- Half of the round guard that keeps dust and boots off the moving cables in a robot's base. It must come off with the robot standing.
- Datum: the column's axis at floor level. Angles run from the rear, round the near side.
- Base: a round kerb of 372 mm radius on a ledge at z = 92, with M6 threads at z = 132, at 20°, 70°, 110° and 160°. From 30° to 53° and from 127° to 150°, kerb and ledge are cut away down to the foot, at z = 30.
- Two straps inside join it to the other half, with M6 threads at z = 432, at 12° and 168°.
- Above, the column's plate turns at z = 503. Outside the guard, a gauge and two screw heads hang from it to z = 492. With the column at zero, all three are on the far side.
- At the rear, a bracket's face stands 378 mm from the axis. A cable entry, 64 mm square, passes inward from it, centred 75 mm to the near side at z = 325.
- 3,000 a year.

A guard that comes off round a standing column has to be split, and half a cylinder is easily rolled from flat sheet. The blank is laser cut with its holes and opening, then rolled.

S235 sheet of 2 mm gives a half of about 7 kg, which one person can hold while fitting the screws. Its outside radius of 374 mm passes the rear bracket with 4 mm.

The lower edge stands 1 mm above the ledge. The upper edge, at z = 497, stays 6 mm under the turning plate.

Where the kerb is cut away, the half alone would leave two openings, each about 149 mm wide and 63 mm high, and dust or the toe of a boot could reach the cables through them. A half that reached down to the foot would strike the blocks that stand there, beside the openings, as it slides in. So it has two M6 rivet nuts above each opening, at z = 104, for a 2 mm cover plate that is screwed on outside once the half is in place, and comes off before it.

The plates are pieces of their own. Their designer is asked for plates from 30.5° to 51.5° and from 128.5° to 149.5°, and from z = 32 to 115, with 7 mm holes over the nuts. They then clear the blocks, which begin at 52.3° and 127.7°, by 5 mm. The slits round them are 2 to 7 mm wide, much like the gap under the turning plate.

A notch from the rear seam to 18°, between z = 275 and 375, lets the cable entry through. Because it is open at the seam, the half slides in sideways past the entry and no cable is unplugged. The column must stand at zero for this: if it is turned, its gauge or screw heads can catch the upper edge by up to 5 mm.

The holes are 7 mm for M6 screws and 9 mm for the rivet nuts, and each seam edge stops 0.1° short, so that the halves do not jam.

The part in FreeCAD (millimetres):

```python
"""Near drum half."""

import math

import FreeCAD as App
import Part
from FreeCAD import Vector

LEDGE_TOP = 92
DRUM_R, DRUM_T, DRUM_TOP, DRUM_GAP = 372, 2, 497, 0.08  # The paint fills this gap
DRUM_SCREWS = (20, 70, 110, 160)
DRUM_SCREW_Z = 132
STRAP_SCREW = 12
STRAP_Z = 432
BOX_Z = 325


def polar(r, angle, z=0):
    return Vector(r * math.cos(math.radians(angle)), r * math.sin(math.radians(angle)), z)


def sector(r0, r1, a0, a1, z, height):
    middle = (a0 + a1) / 2
    wire = Part.Wire([
        Part.Arc(polar(r1, a0, z), polar(r1, middle, z), polar(r1, a1, z)).toShape(),
        Part.makeLine(polar(r1, a1, z), polar(r0, a1, z)),
        Part.Arc(polar(r0, a1, z), polar(r0, middle, z), polar(r0, a0, z)).toShape(),
        Part.makeLine(polar(r0, a0, z), polar(r1, a0, z)),
    ])
    return Part.Face(wire).extrude(Vector(0, 0, height))


DRUM_SEAM, DRUM_NOTCH = 0.1, 18
DRUM_FIXINGS = [*((a, DRUM_SCREW_Z) for a in DRUM_SCREWS), (STRAP_SCREW, STRAP_Z), (180 - STRAP_SCREW, STRAP_Z)]
COVER_NUTS, COVER_NUT_Z, COVER_NUT_HOLE = (34, 48, 132, 146), 104, 9  # M6 rivet nuts for the cover plates, between the kerb's ends


def make_far_drum_half():
    r0, r1 = DRUM_R + DRUM_GAP, DRUM_R + DRUM_GAP + DRUM_T
    shell = sector(r0, r1, DRUM_SEAM, 180 - DRUM_SEAM, LEDGE_TOP + 1, DRUM_TOP - LEDGE_TOP - 1)
    cutters = [sector(r0 - 5, r1 + 5, 0, DRUM_NOTCH, BOX_Z - 50, 100)]
    cutters += [Part.makeCylinder(7 / 2, 5, polar(r0 - 1, a, z), polar(1, a)) for a, z in DRUM_FIXINGS]
    cutters += [Part.makeCylinder(COVER_NUT_HOLE / 2, 5, polar(r0 - 1, a, COVER_NUT_Z), polar(1, a)) for a in COVER_NUTS]
    return shell.cut(cutters)


result = make_far_drum_half().mirror(Vector(0, 0, 0), Vector(0, 1, 0))
Part.show(result)
```
